This member carries a motor pod at the end of a spraying drone's arm, and one pattern must serve left and right. From its inner end, it is glued 66 mm deep into a 32.4 mm socket with 3 mm rivets at both sides 61.7 mm along; a 32 mm clamp grips it from 456 mm to its outer end at 538 mm, and a 4.8 mm peg enters from below at 500 mm, though the member is mounted upside down on the other side of the aircraft. The motor lifts with 132 N at 648 mm, power leads in a 9 mm bundle run inside, cost matters more than the last 100 g, and 20,000 are needed a year.

Bending at the socket's mouth settles the section: 132 N x (648 - 66) mm = 77 N m. The clamp fixes the outside at 32 mm. With a 1.5 mm wall the section modulus is 1,047 mm³ and the stress 73 MPa, under a third of the yield of 6061-T6. The 29 mm bore leaves the leads plenty of room.

Drawn aluminium tube, sawn to 538 mm, weighs 0.21 kg. Carbon would save about 90 g, which the brief values below its cost.

The rivet holes are at the sides, close to the neutral axis. The 5.5 mm peg holes are at top and bottom, one for each side of the aircraft, so a single drilled pattern fits both. They cut the outer fibres, but out there the moment is only about 20 N m and the stress about 24 MPa. Paint protects the tube from spray.

The model, in build123d:

```python
"""Front arm tube."""

import math
from collections import namedtuple
from build123d import *

ADD, CUT = Mode.ADD, Mode.SUBTRACT
UP = (0, 0, 1)
SIDES = (1, -1)
PITCH = {3: 0.5, 4: 0.7, 5: 0.8, 6: 1.0}
Bore = namedtuple("Bore", "at along d depth thread", defaults=[0])  # thread: tapped length; 0 for a plain hole


def sin(degrees):
    return math.sin(math.radians(degrees))


def cos(degrees):
    return math.cos(math.radians(degrees))


def tan(degrees):
    return math.tan(math.radians(degrees))


Arm = namedtuple("Arm", "name x y z heading length roll fold sense blades cant", defaults=[0])
LONG_ARM, SHORT_ARM = 720, 435
END_ROTOR_X, SIDE_ROTOR_X, SIDE_ROTOR_Y = 688, 434, 835
FOLD_DIP = 7  # the rear side arms dip under the front ones as they fold
REAR_CANT = 4
ARMS = [
    Arm("front", END_ROTOR_X, 0, 548, 0, SHORT_ARM, -90, 105, -1, 103),
    Arm("front left", SIDE_ROTOR_X, SIDE_ROTOR_Y, 584, 67, LONG_ARM, 0, 115, 1, 5),
    Arm("rear left", -SIDE_ROTOR_X, SIDE_ROTOR_Y, 488, 110, LONG_ARM, 180 + FOLD_DIP, 110, -1, 75, REAR_CANT),
    Arm("rear", -END_ROTOR_X, 0, 532, 180, SHORT_ARM, -90, 109, 1, 28),
    Arm("rear right", -SIDE_ROTOR_X, -SIDE_ROTOR_Y, 488, -110, LONG_ARM, -FOLD_DIP, 110, -1, 77, -REAR_CANT),
    Arm("front right", SIDE_ROTOR_X, -SIDE_ROTOR_Y, 584, -67, LONG_ARM, 180, 115, 1, 28),
]
ROTOR_LEAN = 5
TUBE_D, TUBE_WALL, TUBE_START, TUBE_SHORT_OF_MOTOR = 32, 1.5, 72, 110
PEG_X = -149
PEG_HOLE = 5.5
RIVET_Z = 133.7
RIVET_D = 3


def outline(points, radius=0, plane=Plane.XY):
    turning = sum(a[0] * b[1] - a[1] * b[0] for a, b in zip(points, [*points[1:], points[0]]))
    with BuildSketch(plane) as sketch:
        Polygon(*(points if turning > 0 else points[::-1]), align=None)
        if isinstance(radius, list):
            for point, r in zip(points, radius):
                if r:
                    fillet(sketch.vertices().sort_by_distance((*point, 0))[0], r)
        elif radius:
            fillet(sketch.vertices(), radius)
    return sketch.sketch


def turned(profile, at=(0, 0, 0), along=UP, mode=ADD):
    """A body of revolution from (radius, height) points."""
    across = Plane(origin=at, z_dir=along)
    section = Plane(origin=at, x_dir=across.x_dir, z_dir=-across.y_dir)
    return revolve(outline(profile, plane=section), Axis(at, along), mode=mode)


def ring(bore, d, z0, z1, mode=ADD):
    turned([(bore / 2, z0), (d / 2, z0), (d / 2, z1), (bore / 2, z1)], mode=mode)


def drill(bores):
    """Drilled holes, each with the drill's point, and tapped where it has a thread."""
    holes = []
    for b in bores:
        r = (b.d - PITCH[b.d]) / 2 if b.thread else b.d / 2
        threaded = [(b.d / 2, b.thread), (r, b.thread)] if b.thread else []
        holes.append(turned([(0, -0.3), (b.d / 2, -0.3), *threaded, (r, b.depth), (0, b.depth + r / tan(59))], b.at, b.along, Mode.PRIVATE))
    if holes:
        add(holes, mode=CUT)


def tube_long(arm):
    return arm.length - TUBE_START - TUBE_SHORT_OF_MOTOR


def tube_bores(arm):
    """Two rivet holes, and a peg hole for each side of the aircraft."""
    peg_z = arm.length - TUBE_START + PEG_X / cos(ROTOR_LEAN) + (TUBE_D - TUBE_WALL) / 2 * tan(ROTOR_LEAN)
    ways = [Vector(-sin(arm.roll - arm.cant), s * cos(arm.roll - arm.cant)) for s in (SIDES if arm.y else (1,))]
    return ([Bore((s * TUBE_D / 2, 0, RIVET_Z - TUBE_START), (-s, 0, 0), RIVET_D + 0.1, 4) for s in SIDES]
            + [Bore(tuple(w * (TUBE_D / 2) + Vector(0, 0, peg_z)), tuple(-w), PEG_HOLE, 4) for w in ways])


d = TUBE_D
wall = TUBE_WALL
long = tube_long(ARMS[1])
bores = tube_bores(ARMS[1])

with BuildPart() as p:
    ring(d - 2 * wall, d, 0, long)
    drill(bores)

result = p.part
```
